This is the right arm of a greeting robot, which waves and points but carries nothing. All sizes are from the centre of a shoulder ball of 31 mm radius, with the arm hanging. A steel lever comes down out of the ball, 8 mm thick from side to side and 10 mm wide from front to back; it ends 108 mm below the centre and has M3 threads from front to back at 70 and 100 mm. The torso's side is 37 mm inward at 81 mm below the centre, and the arm may reach no further than 340 mm. It swings 30° back and 120° forward and lifts sideways to 90°. Guests pull on its tip with 150 N from front to back, or 50 N across. It hangs in sight of guests from all sides, indoors, and 50 are needed a year.

A light arm keeps the drives small, so the flipper is a hollow blade, sintered in PA12 and sprayed white. It is 291 mm long, at most 88 mm wide and 23 mm thick. The walls are 2 mm on the faces and 4 mm at the edges. At the lever's end 150 N gives 150 x 0.183 = 27 N m, under 5 MPa over the wide section; 50 N across the thin one gives about the same.

Round the lever the blade is solid, with a socket of 8.6 x 10.5 mm. Two M3 screws enter from the rear edge, where guests in front do not see them. Their sleeves join the inner wall, so the bores are closed.

The top is hollowed to a 32.2 mm radius and wraps the ball with 1.2 mm to spare. A 4 mm hole near the tip lets the powder out together with the socket. Where holes leave the skin at a slant, edges are rounded by 0.5 mm.

CAD program (CadQuery, mm):

```python
"""Right flipper."""

import math
import cadquery as cq

CLEAR = {2.5: 2.9, 3: 3.4, 4: 4.5, 6: 6.6}
HEAD_ROOM = 6.2
EDGE_R = 0.5  # where an opening leaves a printed skin at a slant, its edge is rounded
LEVER_T = 8
BALL_R = 31
LEVER_W = 10
LEVER_Z = (-14.5, -23, -108)
LEVER_TAPS = (-70, -100)
FLIPPER_SEAT = 9
FLIPPER = [(-1, 0, 34.5, 3), (-20, 0, 35, 5.5), (-50, 1, 36.5, 8.5), (-90, 3.5, 40, 11), (-135, 5, 44, 11.5), (-180, 4, 43, 10),
           (-220, 1, 37, 7.5), (-255, -3.5, 27, 5), (-277, -7, 17, 3.5), (-287, -8.5, 9.5, 2.5), (-291, -9, 3, 1.2)]
FLIPPER_FULL, FLIPPER_WALL, FLIPPER_GAP = 2.4, 2, 1.2


def across(y):
    """The plane of (x, z) at y; it extrudes toward the front."""
    return cq.Workplane("XZ", origin=(0, y, 0))


def full_curve(angle, full):
    """A point of the unit superellipse: 2 is a circle, more is fuller."""
    s, c = math.sin(math.radians(angle)), math.cos(math.radians(angle))
    r = (abs(s) ** full + abs(c) ** full) ** (-1 / full)
    return r * s, r * c


def blade(rows, wall=0):
    around = [full_curve(angle, FLIPPER_FULL) for angle in range(0, 360, 15)]
    sections = []
    for z, x, half, thick in rows:
        points = [cq.Vector(x + (thick - wall) * u, (half - 2 * wall) * v, z) for u, v in around]
        edge = cq.Edge.makeSpline(points, periodic=True, parameters=list(range(len(around) + 1)))
        sections.append(cq.Wire.assembleEdges([edge]))
    return cq.Workplane(obj=cq.Solid.makeLoft(sections))


def make_left_flipper():
    mouth, end, screws = FLIPPER[2][0], LEVER_Z[2] - 1, [(0, z) for z in LEVER_TAPS]
    socket_block = (
        cq.Workplane("XY", origin=(0, 0, mouth + 1))
        .rect(40, 2 * FLIPPER_SEAT + 2)
        .extrude(end - mouth)
    )
    # the screws' sleeves run into the inner wall
    sleeves = (
        across(0)
        .pushPoints([(x - HEAD_ROOM / 2, z) for x, z in screws])
        .slot2D(2 * HEAD_ROOM + 3, HEAD_ROOM + 3)
        .extrude(-60)
    )
    room = blade(FLIPPER[2:8], FLIPPER_WALL).cut(socket_block).cut(sleeves)

    ball = cq.Workplane("XY").sphere(BALL_R + FLIPPER_GAP).rotate((0, 0, 0), (0, 1, 0), 90)
    flipper = blade(FLIPPER).cut(ball).cut(room)

    # the lever's socket; its screws and a way out for the powder lie in the rear edge
    socket = cq.Workplane("XY").center(0, -0.25).rect(LEVER_T + 0.6, LEVER_W + 0.5).extrude(end - 3)
    z, x = FLIPPER[7][:2]
    flipper = (
        flipper.cut(socket)
        .cut(across(0).pushPoints(screws).circle(CLEAR[3] / 2).extrude(-60))
        .cut(across(FLIPPER_SEAT).pushPoints(screws).circle(HEAD_ROOM / 2).extrude(-60))
        .cut(across(0).pushPoints([(x + 1, z + 8)]).circle(4 / 2).extrude(-60))
    )

    skin = max(flipper.faces().vals(), key=lambda f: f.Area())
    bores = flipper.faces("%CYLINDER").edges().vals()
    rims = [e for e in skin.Edges() if any(e.isSame(b) for b in bores)]
    return flipper.newObject(rims).fillet(EDGE_R)


result = make_left_flipper().mirror("XZ")
```
